- Carries all units of a robot's crate gripper; damp hall; 20 a year. Datum: top face centre, x lengthwise, mm.
- Twelve air cylinders on top, 110 wide: fronts at y ±354 (x 0, ±305) and x ±563 (y 0, ±202). Each: M6 ±21.5 across, 34 and 114 behind its front; 6 mm dowels 40 left at 34, 40 right at 114, seen from outside. Load: 362 N outward, up to 325 below datum.
- Column: M10 from below, eight on 122 circle from 22.5°; 8 mm dowels at 45°, 225°.
- Dividers below: M6 at y 15, x ±94, 114, 170, 300, 410, 541, 555; at x 15, y ±100, 170, 220, 332, 346. 6 mm dowels ±135 on both lines.
- Feeler arms, 8 thick, pass at y ±100, x ±468 to ±530, stopping at ±530. Their blocks: M6 from below x ±470, ±494; dowels ±482, ±516; 16.15 off the arm's middle plane, toward −y right, +y left.
- Valves: M6 from below (232±27; −14, 116), dowels (232; −14, 116). Regulator: M6 from below (−275±12, 183), dowels (−275, 183±10). Box: M6 (−239±60, 10±120). Bracket: M6 (222±17, −124). Posts: M4 (±264, −184).

Every unit needs a seat in the same plane, so I use one flat plate of S355, 1126 × 716 × 8 mm. It is laser cut, then drilled, tapped and reamed in a jig, and zinc plated against the damp. A welded frame would have to be machined flat afterwards.

A cylinder's load makes up to 362 × 0.325 = 118 N m at the plate. Across screw rows 80 mm apart that is about 735 N a screw, which 7.5 mm of M6 thread holds easily.

Dowel holes are reamed 0.02 mm under size, so the pins stay in the plate when a unit comes off. Screws that pass up into a unit get clearance holes.

The rest is cut away for weight. There is a 90 × 60 mm window under each cylinder between its screws, larger windows between the units, and 12 mm struts across the corners. The feeler slots are 62 × 18 mm, and their outer ends are the arms' stops.

CAD program (FreeCAD, mm):

```python
"""Frame."""

import math

import FreeCAD as App
import Part
from FreeCAD import Vector

CLEAR = {3: 3.4, 4: 4.5, 6: 6.6, 8: 9, 10: 11}
SMALL_DOWEL = 6
LARGE_DOWEL = 8
PRESS = 0.02
LEDGE_HOLES = 15
LONG_SCREWS, CROSS_SCREWS = (94, 114, 170, 300, 410, 541, 555), (100, 170, 220, 332, 346)  # paired at the ends, where the jaws curl the frame
DIVIDER_DOWEL = 135
BODY_W = 110
MOUNT_X = 21.5
MOUNT_YS = (34, 74, 114)
CYLINDER_DOWELS = ((-40, MOUNT_YS[0]), (40, MOUNT_YS[-1]))
FACE_X, FACE_Y = 563, 354  # the cylinders' front faces
WIDE_X, END_Y = 305, 202
FRAME_T, FRAME_X, FRAME_Y = 8, FACE_X, 358
SHOULDER_X, SHOULDER_Y = 365, 260  # where the corner struts begin
BAR_W, STRUT_W, FRAME_R, WINDOW_R = 12, 12, 15, 12
WINDOW_Y = 176
SIDE_WINDOW = (360, 446, 62, 140)
SEAT_WINDOW = (90, 60)  # under each cylinder
INNER_WINDOW = (122, 278, 34, 98)  # under the box and the valves
ROUND_WINDOW_D, ROUND_WINDOWS = 56, ((78, 106), (320, 64))
FOOT_PCD = 122
FOOT_PIN_ANGLE = 45
PIVOT_X = 490
PIVOT_Y = 100
ARM_T = 8
HEEL = 40
ARM_SLOT = (-HEEL, 22, -10, 8)
BLOCK_T = 18
BLOCK_SCREWS = (-4, 20)
BLOCK_DOWELS = (-26, 8)
END_PLAY = 0.15
PIVOT_FLANGE_T = 3
BLOCK_FACE = ARM_T / 2 + PIVOT_FLANGE_T + END_PLAY
LANE = 172
ISLAND_X = 232
MANIFOLD_SCREWS = ((-27, -14), (27, -14), (-27, 116), (27, 116))
MANIFOLD_DOWELS, REGULATOR_DOWELS = ((0, -14), (0, 116)), ((0, -10), (0, 10))
REGULATOR_AT = (-275, 183)
REGULATOR_SCREW = 12
MONITOR_AT = (222, -144)
BRACKET_SCREW = (17, 20)
CLIP_X = 264
CLIP_SCREW = 12
BOX_AT = (-239, 10)
BOX_SCREWS = (120, 240)
QUARTERS = ((-1, -1), (1, -1), (1, 1), (-1, 1))
STATIONS = []
for turn, face, offset in ((0, FACE_Y, WIDE_X), (90, FACE_X, END_Y), (180, FACE_Y, WIDE_X), (270, FACE_X, END_Y)):
    side = App.Placement(Vector(0, 0, 0), App.Rotation(Vector(0, 0, 1), turn))
    for x in (-offset, 0, offset):
        STATIONS.append(side * App.Placement(Vector(x, -face, 0), App.Rotation()))
FEELERS = [
    App.Placement(Vector(sx * PIVOT_X, sy * PIVOT_Y, 0), App.Rotation(Vector(0, 0, 1), 90 + 90 * sx))
    for sx, sy in QUARTERS
]


def point(place, x=0, y=0):
    p = place.multVec(Vector(x, y, 0))
    return p.x, p.y


def polar(radius, angle):
    return radius * math.cos(math.radians(angle)), radius * math.sin(math.radians(angle))


def circle_of(diameter, count, start=0):
    return [polar(diameter / 2, start + 360 * k / count) for k in range(count)]


def grid(width, height):
    return [(sx * width / 2, sy * height / 2) for sx, sy in QUARTERS]


def outline(corners):
    """A closed outline; each corner is rounded to its third number."""
    points = [Vector(x, y, 0) for x, y, _ in corners]
    arcs = []
    for i, (_, _, radius) in enumerate(corners):
        corner = points[i]
        back = (points[i - 1] - corner).normalize()
        ahead = (points[(i + 1) % len(points)] - corner).normalize()
        half_angle = back.getAngle(ahead) / 2
        reach = radius / math.tan(half_angle)
        middle = (back + ahead).normalize() * (radius / math.sin(half_angle) - radius)
        arcs.append((corner + back * reach, corner + middle, corner + ahead * reach))
    edges = []
    for i, (start, middle, end) in enumerate(arcs):
        edges.append(Part.Arc(start, middle, end).toShape())
        edges.append(Part.LineSegment(end, arcs[(i + 1) % len(arcs)][0]).toShape())
    return Part.Face(Part.Wire(edges))


def both_sides(half):
    """The corners of a symmetric outline from those of its right half."""
    return [*half, *[(-x, *rest) for x, *rest in reversed(half)]]


def box_corners(window):
    return [(window[i], window[j]) for i, j in ((0, 2), (1, 2), (1, 3), (0, 3))]


def hole(diameter, x, y):
    return Part.makeCylinder(diameter / 2, FRAME_T, Vector(x, y, -FRAME_T))


FOOT_SCREWS, FOOT_DOWELS = circle_of(FOOT_PCD, 8, 22.5), circle_of(FOOT_PCD, 2, FOOT_PIN_ANGLE)
CYLINDER_SCREWS = [(sx * MOUNT_X, y) for y in (MOUNT_YS[0], MOUNT_YS[-1]) for sx in (-1, 1)]
BOX_FIXINGS = [(BOX_AT[0] + x, BOX_AT[1] + y) for x, y in grid(*BOX_SCREWS)]
POST_FIXINGS = [(s * CLIP_X, -LANE - CLIP_SCREW) for s in (-1, 1)]
BRACKET_FIXINGS = [(MONITOR_AT[0] + s * BRACKET_SCREW[0], MONITOR_AT[1] + BRACKET_SCREW[1]) for s in (-1, 1)]
BLOCK_FIXINGS = [point(place, x, BLOCK_FACE + BLOCK_T / 2) for place in FEELERS for x in BLOCK_SCREWS]
ISLAND_FIXINGS = [(ISLAND_X + x, y) for x, y in MANIFOLD_SCREWS]
REGULATOR_FIXINGS = [(REGULATOR_AT[0] + s * REGULATOR_SCREW, REGULATOR_AT[1]) for s in (-1, 1)]
DIVIDER_FIXINGS = [(s * x, LEDGE_HOLES) for x in LONG_SCREWS for s in (-1, 1)] + [(LEDGE_HOLES, s * y) for y in CROSS_SCREWS for s in (-1, 1)]
DIVIDER_DOWELS = [(s * DIVIDER_DOWEL, LEDGE_HOLES) for s in (-1, 1)] + [(LEDGE_HOLES, s * DIVIDER_DOWEL) for s in (-1, 1)]
FRAME_M6 = [point(place, *at) for place in STATIONS for at in CYLINDER_SCREWS] + BOX_FIXINGS + BRACKET_FIXINGS + DIVIDER_FIXINGS
FRAME_CLEAR_M6 = BLOCK_FIXINGS + ISLAND_FIXINGS + REGULATOR_FIXINGS
TOP_DOWELS = [
    *[point(place, *at) for place in STATIONS for at in CYLINDER_DOWELS],
    *[point(place, x, BLOCK_FACE + BLOCK_T / 2) for place in FEELERS for x in BLOCK_DOWELS],
    *[(ISLAND_X + x, y) for x, y in MANIFOLD_DOWELS], *[(REGULATOR_AT[0] + x, REGULATOR_AT[1] + y) for x, y in REGULATOR_DOWELS],
]


def frame_blank():
    """The frame's outline and windows."""
    slope = (FRAME_Y - SHOULDER_Y) / (FRAME_X - SHOULDER_X)
    inside = FRAME_Y - STRUT_W * math.hypot(1, slope)
    tip = SHOULDER_X + (inside - SHOULDER_Y) / slope
    half = [(SHOULDER_X, -FRAME_Y, FRAME_R), (FRAME_X, -SHOULDER_Y, FRAME_R), (FRAME_X, SHOULDER_Y, FRAME_R), (SHOULDER_X, FRAME_Y, FRAME_R)]
    x0, x1, y0, y1 = BODY_W / 2, WIDE_X - BODY_W / 2, WINDOW_Y, FRAME_Y - BAR_W
    windows = [
        [(x0, y0, WINDOW_R), (x1, y0, WINDOW_R), (x1, y1, 4), (x0, y1, 4)],
        [(SHOULDER_X, SHOULDER_Y, 8), (tip, SHOULDER_Y, 3), (SHOULDER_X, inside, 4)],
        *[[(x, y, radius) for x, y in box_corners(window)] for window, radius in ((SIDE_WINDOW, 2 * WINDOW_R), (INNER_WINDOW, WINDOW_R))],
    ]
    cuts = [outline([(sx * x, sy * y, r) for x, y, r in window]) for window in windows for sx, sy in QUARTERS]
    for place in STATIONS:
        cuts.append(outline([(*point(place, x, MOUNT_YS[1] + y), WINDOW_R) for x, y in grid(*SEAT_WINDOW)]))
    for place in FEELERS:
        cuts.append(outline([(*point(place, x, y), 3) for x, y in box_corners(ARM_SLOT)]))
    down = Vector(0, 0, -FRAME_T)
    tools = [cut.extrude(down) for cut in cuts]
    tools += [hole(ROUND_WINDOW_D, sx * x, sy * y) for x, y in ROUND_WINDOWS for sx, sy in QUARTERS]
    return outline(both_sides(half)).extrude(down).cut(tools)


holes = []
for d, places in ((4, POST_FIXINGS), (6, FRAME_M6), (CLEAR[6], FRAME_CLEAR_M6), (CLEAR[10], FOOT_SCREWS), (SMALL_DOWEL - PRESS, TOP_DOWELS + DIVIDER_DOWELS), (LARGE_DOWEL - PRESS, FOOT_DOWELS)):
    holes += [hole(d, x, y) for x, y in places]
frame = frame_blank().cut(holes)

result = frame
Part.show(result)
```
